- Needed: 100,000 a year, two per braiding machine bobbin. It closes one end of a hollow spool, centres it on a spindle and drives it.
- Datum: outer end face, depths inward.
- Spool, in PA6-GF30: recess Ø37 from 0.5 to 2 mm; flat floor at 2 mm in to Ø31.5; 45° mouth to Ø26 at 4.75; parallel to 10; at least Ø25 beyond.
- A wire end 0.7 mm thick lies in the recess round this part.
- Spindle: Ø11 h9, with a 1 mm root radius at the outer face. It may also arrive from inside, up to 2.2 mm off centre.
- Cross pin 3 x 22, its axis at 2.5 mm; must seat every quarter turn.
- Machine seat bears within Ø34.
- Loads: 2 N m, or 91 N at each pin end, and 200 N on the face.
- Permanent joint, no curing time. Indoors, light oil.

Torque and thrust each get a face of their own. The 34 mm head rests on the spool's floor and passes on the 200 N. A Ø26.6 land, 0.3 mm a side over the seat, melts 2.5 mm deep in an ultrasonic weld and carries the 2 N m at 0.75 MPa. PA6-GF30 matches the spool, as the weld requires. Below the land, a Ø25.8 spigot centres the part first.

The bore is 11.2 mm, with a 13.5 mm mouth over the spindle's root and an 18 mm funnel inside that catches 3.5 mm of stray.

Four slots, 3.2 mm wide at their deepest, take the pin. Their arc floor is 4.4 mm deep at the pin's ends and runs out at 30.5 mm diameter, clear of the weld. The pin presses within the 3 mm plate.

The shape suits injection moulding in a two-plate tool. A ring pocket avoids a thick lump, and four webs carry the slots across it.

CAD program (FreeCAD, mm):

```python
"""Hub. Slotted plug, its outer face on z = 0 and its spigot toward -z."""

import math
import FreeCAD as App
import Part
from FreeCAD import Vector

DRAFT = 0.5
CORNER_R = 0.5  # inside corners of slots and pocket
RECESS_DEPTH = 1.5
HUB_D, HUB_PROUD = 34, 0.5
BORE_D = 11.2  # runs on the machine's plain spindle, ISO 286 11 h9
BORE_DEPTH = 8.6
MOUTH_D, MOUTH_DEPTH = 13.5, 1.5
FUNNEL_D = 18  # a 45 degree funnel catches the spindle as it comes through the barrel
SLOTS = 4
SLOT_W, SLOT_SPAN, SLOT_DEPTH = 3.2, 30.5, 8  # the floors of a pair lie on one arc, so deep at the axis
HUB_WALL, HUB_PLATE, BOSS_D, WEB_END = 1.7, 3, 18.8, 7.5  # a ring pocket cores it out from the inner side
CONE_D, SEAT_D = 31.5, 26  # the barrel's 45 degree mouth and the parallel seat below it
WELD_FIT, WELD_DEPTH = 0.3, 2.5  # the hub's land is so much larger a side, and melts so far into the seat
SPIGOT_END, SPIGOT_PLAY, LEAD_IN = 10, 0.1, 0.5  # the spigot centres the hub and shuts the melt in from below
TRAP_W = 0.4  # between the two cones; it takes the weld's flash
SLOPE = math.tan(math.radians(DRAFT))
HEAD_H = HUB_PROUD + RECESS_DEPTH
HUB_H = BORE_DEPTH + (FUNNEL_D - BORE_D) / 2
SEAT_DEPTH = HEAD_H + (CONE_D - SEAT_D) / 2
SLOT_R = (SLOT_SPAN**2 / 4 + SLOT_DEPTH**2) / (2 * SLOT_DEPTH)

AXIS = Vector(0, 0, 1)


def make_slots():
    """The room of two opposite drive slots: a disc, which has the slot's width at its lowest point."""
    disc = Part.makeCylinder(SLOT_R, 2 * SLOT_W, Vector(0, -SLOT_W, SLOT_R - SLOT_DEPTH), Vector(0, 1, 0))
    low, high = -SLOT_DEPTH - 1, 2 * SLOT_R
    low_y = SLOT_W / 2 + (low + SLOT_DEPTH) * SLOPE
    high_y = SLOT_W / 2 + (high + SLOT_DEPTH) * SLOPE
    x = -2 * SLOT_R
    wedge = Part.Face(Part.makePolygon([
        Vector(x, -low_y, low), Vector(x, low_y, low),
        Vector(x, high_y, high), Vector(x, -high_y, high), Vector(x, -low_y, low),
    ])).extrude(Vector(4 * SLOT_R, 0, 0))
    slots = disc.common(wedge)
    return slots.makeFillet(CORNER_R, [e for e in slots.Edges if isinstance(e.Curve, Part.Ellipse)])


def make_web_outline(z, inset):
    """The outline of the web on +x at height z, drawn in by inset on every side."""
    middle = (BOSS_D / 2 + skirt) / 2
    dx, dy = HUB_WALL - inset, SLOT_W / 2 + HUB_WALL - inset
    return Part.makePolygon([
        Vector(middle - dx, -dy, z), Vector(middle + dx, -dy, z),
        Vector(middle + dx, dy, z), Vector(middle - dx, dy, z), Vector(middle - dx, -dy, z),
    ])


spigot, land, cone = SEAT_D / 2 - SPIGOT_PLAY, SEAT_D / 2 + WELD_FIT, CONE_D / 2 - TRAP_W
skirt, land_end = spigot - HUB_WALL, SEAT_DEPTH + WELD_DEPTH
section = [
    (MOUTH_D / 2, 0),
    (MOUTH_D / 2 - MOUTH_DEPTH * SLOPE, -MOUTH_DEPTH),
    (BORE_D / 2, -MOUTH_DEPTH),
    (BORE_D / 2, -BORE_DEPTH),
    (FUNNEL_D / 2, -HUB_H),
    (BOSS_D / 2, -HUB_H),
    (BOSS_D / 2 + (HUB_H - HUB_PLATE) * SLOPE, -HUB_PLATE),
    (skirt - (SPIGOT_END - HUB_PLATE) * SLOPE, -HUB_PLATE),
    (skirt, -SPIGOT_END),
    (spigot - LEAD_IN, -SPIGOT_END),
    (spigot, -SPIGOT_END + LEAD_IN),
    (spigot, -land_end),
    (land, -land_end),
    (land, land - cone - HEAD_H),
    (cone, -HEAD_H),
    (HUB_D / 2, -HEAD_H),
    (HUB_D / 2 - HEAD_H * SLOPE, 0),
]
outline = Part.makePolygon([Vector(x, 0, z) for x, z in section + section[:1]])
hub = Part.Face(outline).revolve(Vector(0, 0, 0), AXIS, 360)

# Inside corners of the ring pocket
pocket = [e for e in hub.Edges
          if isinstance(e.Curve, Part.Circle) and abs(e.Curve.Center.z + HUB_PLATE) < 1e-6]
hub = hub.makeFillet(CORNER_R, pocket)

# Webs carry the slots across the pocket, and back the weld land
web = Part.makeLoft([
    make_web_outline(-HEAD_H, 0),
    make_web_outline(-WEB_END, (WEB_END - HEAD_H) * SLOPE),
], True, True)
webs = [web.rotated(Vector(0, 0, 0), AXIS, i * 360 / SLOTS) for i in range(SLOTS)]
hub = hub.multiFuse(webs).removeSplitter()

slots = make_slots()
for pair in range(SLOTS // 2):
    hub = hub.cut(slots.rotated(Vector(0, 0, 0), AXIS, pair * 360 / SLOTS))

result = hub
Part.show(result)
```
